You are to design the wheel that drives the input tube of a robot's wrist reducer. It mates with a pinion of module 2 with 18 teeth, 20° pressure angle, 101 mm from the tube's axis.

Datum is a shoulder on the tube, 68 mm across. From there back, the tube has a seat of 60.06 mm, 30 long, with a 12 × 8 × 22 key at its middle. The pinion's teeth lie between 6 and 32 mm behind the shoulder. The room is 251 mm across.

The wheel turns at up to 885 rpm in oil, and carries 127 Nm lastingly and 212 Nm at each start. A 59:1 reducer follows, so up to 0.3 mm of backlash does no harm. We can hob and harden but not grind teeth. 600 a year.

Centre distance and module leave one tooth count: 2 × 101 / 2 - 18 = 83. The blank is therefore 170 mm across.

At the start, 212 Nm on a radius of 83 mm is 2.55 kN at the teeth. With a face of 22 mm that bends them by about 2,550 / (22 × 2 × 0.43) = 135 MPa, which is easy for case-hardened 16MnCr5. The hard skin is there for wear, at 7.7 m/s.

Teeth that can't be ground must allow for the quench. They are hobbed 0.14 mm thinner than nominal, and with a pinion cut the same way the mesh has 0.28 mm of backlash.

An 8 mm hub, 84 across, lies against the shoulder. It sets the teeth from 8 to 30 mm, in the middle of the wider pinion, and fills the seat's 30 mm. The bore is ground to 60 after hardening, so the wheel is a press fit on the tube, and a keyway 12 wide backs it.

CAD program (CadQuery, mm):

```python
"""A4 gear. Z = 0 is the rear face of its teeth, 30 behind the tube's shoulder; +Z points to the shoulder, which the hub meets at z = 30."""

import math
import cadquery as cq

LEAD_IN = 0.5
BACKLASH = 0.02  # in modules, on each of two mates
QUENCH_PLAY = 0.1  # a spur gear's teeth are hobbed so much thinner again, for 0.05 that each flank may move in hardening
A4_WHEEL = (2, 83)  # module, teeth
KEYS = {60: (12, 8, 22)}  # DIN 6885 width, height, length by shaft; the walls of the hollow shafts take only small ones
A4_WHEEL_BLANK = [(170, 22), (84, 8)]  # diameter, length
BORE = 60


def polar(r, angle):
    return r * math.cos(math.radians(angle)), r * math.sin(math.radians(angle))


def tooth_flank(module, teeth, thinner, taller=0):
    """Radius and half angle of an involute tooth: at its root, and at the foot, middle and tip of its flank."""
    pitch_r, angle = module * teeth / 2, math.radians(20)
    base_r, root_r, tip_r = pitch_r * math.cos(angle), pitch_r - 1.25 * module, pitch_r + module + taller
    foot_r = max(base_r, root_r + 0.2 * module)

    def half(r):
        roll = math.acos(min(base_r / r, 1))
        return math.degrees((math.pi * module / 2 - thinner) / (2 * pitch_r) + math.tan(angle) - angle - math.tan(roll) + roll)

    return [(r, half(r)) for r in (root_r, foot_r, (2 * foot_r + tip_r) / 3, tip_r)]


def toothed(sketch, module, teeth):
    """Draws a gear's outline, with a tooth on +X. Its tips stand a little over the blank, which gives them their size."""
    rows = tooth_flank(module, teeth, module * BACKLASH + QUENCH_PLAY, 0.1)
    step = 360 / teeth
    for k in range(teeth):
        rise, fall = ([polar(r, k * step + way * a) for r, a in rows] for way in (-1, 1))
        sketch = sketch.lineTo(*rise[0]) if k else sketch.moveTo(*rise[0])
        sketch = (
            sketch.lineTo(*rise[1])
            .threePointArc(rise[2], rise[3])
            .lineTo(*fall[3])
            .threePointArc(fall[2], fall[1])
            .lineTo(*fall[0])
        )
    return sketch.close()


def hob(module, teeth, length):
    """The gaps between the teeth, to cut from a blank."""
    rim = cq.Workplane("XY").circle(module * (teeth + 4) / 2)
    return toothed(rim, module, teeth).extrude(length)


def keyway_reach(d):
    return d / 2 + 0.4 * KEYS[d][1] + 0.2


(wheel_d, wheel_length), (hub_d, hub_length) = A4_WHEEL_BLANK
length = wheel_length + hub_length
wheel_r, hub_r, bore_r = wheel_d / 2, hub_d / 2, BORE / 2

blank = (
    cq.Workplane("XZ")
    .polyline([
        (wheel_r - LEAD_IN, 0),
        (wheel_r, LEAD_IN),
        (wheel_r, wheel_length - LEAD_IN),
        (wheel_r - LEAD_IN, wheel_length),
        (hub_r, wheel_length),
        (hub_r, length - LEAD_IN),
        (hub_r - LEAD_IN, length),
        (bore_r + LEAD_IN, length),
        (bore_r, length - LEAD_IN),
        (bore_r, LEAD_IN),
        (bore_r + LEAD_IN, 0),
    ])
    .close()
    .revolve(360, (0, 0, 0), (0, 1, 0))
)

keyway = cq.Workplane("XY").box(keyway_reach(BORE), KEYS[BORE][0], length, centered=(False, True, False))

result = blank.cut(hob(*A4_WHEEL, wheel_length)).cut(keyway)
```
